An installer splices a 24 V motor's supply in a recess in its rear end, then shuts the recess with this part. Radii are from the motor's axis; angles count upward from the horizontal on the conduit's side.

- The opening lies between radii of 32 and 64 mm, from about 13° to 97°, less the bosses that reach into it, level with the land: one of 6 mm radius round each screw, and the conduit entry's.
- A foam gasket, 3 mm thick, seals on a flat land round it and needs a band about 4 mm wide.
- Two M4 screws at 60 mm radius, at 14° and 96°, each in a cast stop 7 mm in diameter and 2 mm above the land.
- Keep clear of the bearing hub, 53 mm in diameter, and of a bolt recess of 8 mm radius, centred at 58.5 mm and 112°. Stay inside the body's 139 mm diameter.
- Dust and splashing water; opened with a screwdriver.
- 12,000 are needed each year.

The land is flat and the gasket is soft, so a flat plate does the job. It is blanked and pierced from 1.5 mm steel sheet in one stroke, then painted against splashing water.

Its outline is a sector from 28 to 68 mm radius and from 8° to 102°. That overlaps the opening by 4 mm all round, the width that the gasket needs. The inner edge clears the hub by at least 1.5 mm, and the upper edge stays about 2 mm from the bolt's recess, so a socket still fits there.

The two screw holes are 4.5 mm, which gives an M4 screw some play. The plate comes to rest on the cast stops, and the foam is squeezed from 3 to 2 mm however hard the screws are turned.

The corners are rounded to 3 mm, so they don't catch a hand.

CAD program (build123d, mm):

```python
"""Box cover."""

from build123d import *

BODY_D = 140
BOX_ANGLES = (8, 102)
BOX_RADII = (28, 68)
BOX_COVER_T = 1.5
BOX_SCREW_R = 60
BOX_SCREW_ANGLES = (14, 96)


def box_screw_places(z):
    return [Rot(0, 0, angle) * Pos(BOX_SCREW_R, 0, z) for angle in BOX_SCREW_ANGLES]


def box_outline(inset=0, corner=3):
    """The wiring box cover's sector, or one that lies so far inside it."""
    first, last = BOX_ANGLES
    with BuildSketch() as sector:
        Circle(BOX_RADII[1])
        Circle(BOX_RADII[0], mode=Mode.SUBTRACT)
        Polygon((0, 0), *[Vector(BODY_D, 0).rotate(Axis.Z, a) for a in (first, (first + last) / 2, last)], align=None, mode=Mode.INTERSECT)
        offset(amount=-inset)
        if corner:
            fillet(sector.vertices(), corner)
    return sector.sketch


with BuildPart() as cover:
    extrude(box_outline(), amount=BOX_COVER_T, dir=(0, 0, 1))
    with Locations(*box_screw_places(0)):
        Hole(2.25)

result = cover.part
```
